Eight of these go into every toy quadcopter, two per rotor, so 800,000 a year. Each guides a ground, hardened steel shaft of 1.47 mm at up to 4,900 rpm.

It is pressed into a round seat in an ABS column: 3.96 mm ±0.035 across, 2 mm deep, with a 0.3 mm lead-in. It must not turn there, nor split the column. The outer face ends flush, since a gear hub 3.6 mm across runs against the lower one with 0.3 N of lift.

Gear forces press sideways with up to 1.5 N while running. A bad landing on the propeller can put 11 N on it for a moment. Nobody will ever oil it.

Since no one will oil it, the bush has to bring its own oil: porous bronze, pressed from powder, sintered and filled. The shape is a plain prism, so it leaves the die straight and needs no machining.

The bore is 1.5 mm, which gives the shaft 0.03 mm of play. Running pressure is 1.5 N over 1.5 x 2 mm, or 0.5 MPa. At 0.38 m/s that makes 0.19 MPa m/s, roughly a tenth of what oil-filled bronze usually bears. The 11 N knock is 3.7 MPa, harmless for an instant.

Outside it is 4 mm, nominally 0.04 mm tight. Twelve shallow flutes, 0.15 mm deep, break up the surface: the plastic settles into them and stops the bush turning, without a heavier press that would strain the column further. Even so, the press stretches the ABS round the seat by 1%, and by 1.9% in the tightest one, and ABS that is kept stretched can crack where the wrong oil reaches it. So the bush must be filled with a polyalphaolefin oil, never an ester, and columns with the tightest seats must first stand with oiled bushes in them and stay whole.

The model, in build123d:

```python
"""Bush."""

from build123d import *

BUSH_D = 4
BUSH_BORE = 1.5
BUSH_H = 2
FLUTES, FLUTE_D, FLUTE_DEPTH = 12, 0.6, 0.15


def bush_outline():
    """A straight knurl, on whose lands the column's plastic grips."""
    with BuildSketch() as outline:
        Circle(BUSH_D / 2)
        with PolarLocations((BUSH_D + FLUTE_D) / 2 - FLUTE_DEPTH, FLUTES):
            Circle(FLUTE_D / 2, mode=Mode.SUBTRACT)
    return outline.sketch


with BuildPart() as bush:
    extrude(bush_outline(), amount=BUSH_H)
    Hole(BUSH_BORE / 2)

result = bush.part
```
